- Links a ball joint to the plate that holds a liquid bag by its top seam. The bag is weighed through it.
- Datum: the lower face of the ball joint's neck, a hexagon 10 mm across flats. An M6 stud, 8 mm long, points down from it.
- The plate is 4 mm thick and hangs upright, centred under the joint. Its upper edge is 50 mm below the datum, and it can be slotted from there to suit.
- A clamp lies on the plate from 87 mm below the datum; stay above it.
- Pull: 35 N with a full 3 kg bag. The joint swings freely, so there is hardly any bending.
- The joint must unscrew for cleaning; the plate need not come off the stem.
- Splashes of medium, wiped after each run. 40 a year.

The pull is tiny: round the M6 thread a 10 mm bar keeps 50 mm², so 35 N gives 0.7 MPa. Ten millimetres is chosen to leave 2 mm of wall outside the thread and to match the joint's hexagon.

Bar in 316 suits the splashes and welds to a stainless plate. It is cut to length and tapped on the lathe, then polished after welding. The thread is 10 mm deep, so the 8 mm stud doesn't bottom and the faces meet tight.

The stem is 66 mm long: 50 mm down to the plate and 16 mm into a slot in it. There it can be welded along both sides, in line with the plate, so the bag's pull doesn't bend the joint. It ends 21 mm above the clamp.

CAD program (CadQuery, mm):

```python
"""Lower stem."""

import cadquery as cq

STEM_D = 10
LOWER_STEM = 66
COARSE = {3: 0.5, 4: 0.7, 5: 0.8, 6: 1, 8: 1.25}


def tapped_hole(body, size, depth):
    """A blind thread, with its core drilled three pitches deeper."""
    core = round(size - COARSE[size], 1)
    return (
        body.faces(">Z").workplane(origin=(0, 0, 0))
        .hole(size, depth)
        .faces(">Z").workplane(origin=(0, 0, 0))
        .hole(core, depth + 3 * COARSE[size])
    )


STEM_THREAD = 10

stem = cq.Workplane("XY").circle(STEM_D / 2).extrude(-LOWER_STEM)
stem = tapped_hole(stem, 6, STEM_THREAD)

result = stem
```
